- Hand knob that clamps the guides of a tile cutter, three to a machine, so 60,000 a year.
- Datum: the face that bears on a steel washer, 12 mm across.
- Turned by wet or gloved fingers; half a turn should free the guide.
- It needs an M6 male thread. In two places the female thread lies from 13.6 to 17.6 mm below the datum, in a steel nut. In the third it lies from 6.6 to 20.6 mm below, in aluminium. The same knob must serve all three.
- One knob is taken right out for wide settings, so it must come away in one piece.
- It lives in water, grit and tile dust, and gets dropped.

A standard M6 x 25 screw gives a strong thread for little money, and glass-filled nylon moulded over its head makes the grip. The hexagon, 10 mm across flats, keys the plastic against turning.

The screw's head sits 3 mm above the bearing face, so 22 mm of thread stands out below. That fills the steel nut with 4.4 mm to spare and passes through all 14 mm of the aluminium thread. The nylon wraps the head on every side, with 3.7 mm over its top.

The grip is 30 mm across, with seven shallow scallops that wet fingers can hold. It is only 10.7 mm high at the middle of its dome. A neck 16 mm across lifts the grip 3 mm off the washer. Between neck and rim the knob is cored from below, which keeps the walls even and avoids sink marks. The core leaves about 2 mm of wall at the bottom of each scallop.

CAD program (FreeCAD, mm):

```python
"""Knob. Moulded over the head of an M6 screw; it bears on z = 0."""

import math

import FreeCAD as App
import Part
from FreeCAD import Vector

HEXAGON = {5: (8, 3.5), 6: (10, 4), 8: (13, 5.3), 10: (16, 6.4)}  # ISO 4017: across flats, head
KNOB_D, KNOB_LOBES, KNOB_NECK_D, KNOB_NECK, KNOB_H, KNOB_DOME, KNOB_SCREW_Z = 30, 7, 16, 3, 9.5, 1.2, 3


def polar(radius, angle, z=0):
    return Vector(radius * math.cos(angle), radius * math.sin(angle), z)


def hexagon(flats, height):
    corner = (flats / 2 + 0.001) / math.cos(math.pi / 6)
    points = [polar(corner, i * math.pi / 3) for i in range(6)]
    prism = Part.Face(Part.makePolygon(points + points[:1])).extrude(Vector(0, 0, height))
    blank = Part.makeCylinder(flats * 0.58, height)
    rims = [e for e in blank.Edges if isinstance(e.Curve, Part.Circle)]
    return blank.makeChamfer(flats * 0.08, rims).common(prism)


def make_bolt(d, length):
    shank = Part.makeCylinder(d / 2, length, Vector(0, 0, -length))
    tip = [e for e in shank.Edges if e.BoundBox.ZMax < -length / 2]
    return shank.makeChamfer(0.6, tip).fuse(hexagon(*HEXAGON[d]))


rise, r = KNOB_DOME, KNOB_D / 2


def lobes(scale, z):
    rim, pitch, hollow, fillet = r * scale, (r + 5.5) * scale, 7 * scale, 3 * scale
    # angle from the middle of a hollow to the centre of the fillet beside it
    reach = rim - fillet
    a = math.acos((reach**2 + pitch**2 - (hollow + fillet) ** 2) / (2 * reach * pitch))
    step = 2 * math.pi / KNOB_LOBES

    def corner(angle, side):
        """Points of one fillet: on the rim, halfway, on the hollow."""
        centre = polar(reach, angle + side * a, z)
        hollow_centre = polar(pitch, angle, z)
        on_rim = polar(rim, angle + side * a, z)
        on_hollow = hollow_centre + (centre - hollow_centre) * (hollow / (hollow + fillet))
        middle = (on_rim - centre) + (on_hollow - centre)
        return on_rim, centre + middle * (fillet / middle.Length), on_hollow

    edges = []
    for i in range(KNOB_LOBES):
        angle = i * step
        rim_1, mid_1, hollow_1 = corner(angle, -1)
        rim_2, mid_2, hollow_2 = corner(angle, 1)
        next_rim = corner((i + 1) % KNOB_LOBES * step, -1)[0]
        edges += [
            Part.Arc(rim_1, mid_1, hollow_1).toShape(),
            Part.Arc(hollow_1, polar(pitch - hollow, angle, z), hollow_2).toShape(),
            Part.Arc(hollow_2, mid_2, rim_2).toShape(),
            Part.Arc(rim_2, polar(rim, angle + step / 2, z), next_rim).toShape(),
        ]
    return Part.Wire(edges)


# the dome falls from its crown to KNOB_H - 0.2 at radius r + 1
drop = rise + 0.2
dome_r = ((r + 1) ** 2 + drop**2) / (2 * drop)
dome = Part.makeSphere(dome_r)
dome.translate(Vector(0, 0, KNOB_H + rise - dome_r))

core = Part.makeCone(r - 3.5, r - 3.7, 4.5, Vector(0, 0, KNOB_NECK))
neck = Part.makeCone(KNOB_NECK_D / 2, KNOB_NECK_D / 2 + 0.3, KNOB_NECK + 4.5)

bolt = make_bolt(6, 25)
bolt.translate(Vector(0, 0, KNOB_SCREW_Z))

knob = Part.makeLoft([lobes(1, KNOB_NECK), lobes(0.98, KNOB_H + 2)], True, True)
knob = knob.common(dome)
knob = knob.cut(core)  # cored from below
knob = knob.fuse(neck)
result = knob.cut(bolt).removeSplitter()
Part.show(result)
```
